A screen printing table stands on welded frames, and this upright carries one rail of the table down to a levelling foot, whose pad stands on the floor 70 mm below the upright. Taking the top of its foot plate (44 mm square) as zero, it ends under a cap plate, 31.75 mm wide and 108 mm long, at 661 mm; two cross ties, both 31.75 mm wide, butt against its inner face and are welded there, one with its top at 152 mm and one, 44.45 mm high, with its top at 652 mm. On the aisle side a lug 8 mm thick is also welded to the outer face, with its top at 152 mm. It bears up to 1 kN downwards and 30 N along the table at its top, on a shop floor that is mopped, and 140 are needed a year.

The load is small: this upright is mainly a piece to weld to. I use square S235 tube, 31.75 mm with a 3.175 mm wall, sawn square to 661 mm and painted after welding.

At 31.75 mm it is as wide as the ties and the cap plate, so their sides lie flush, and legs and ties can be welded flat on a table before the plates go on. The 44 mm foot plate stands out 6 mm all round and leaves a ledge for the fillet.

The section has about 350 mm², so 1 kN gives 2.9 MPa. If the top is held stiffly and the foot is free to tilt on the floor, 30 N over 731 mm adds 21.9 N m, or 7.4 MPa. Buckling is far off: even if the top can sway, the Euler load over that length is more than 40 kN.

There are no holes, so the piece has no handedness and either end can go up.

The model, in build123d:

```python
"""Leg."""

from build123d import *

TUBE_WALL = 3.175
TUBE_R = 4
PLATE_10 = 9.53
RAIL_TOP = 785
RAIL_H = 44.45
LEG, LEG_Z0 = 31.75, 70
LEG_Z1 = RAIL_TOP - RAIL_H - PLATE_10


def tube(plane, width, height, wall, length, r=TUBE_R):
    with BuildSketch(plane) as section:
        RectangleRounded(width, height, r)
        RectangleRounded(width - 2 * wall, height - 2 * wall, r - wall, mode=Mode.SUBTRACT)
    extrude(section.sketch, length)


with BuildPart() as leg:
    tube(Plane.XY, LEG, LEG, TUBE_WALL, LEG_Z1 - LEG_Z0)

result = leg.part
```
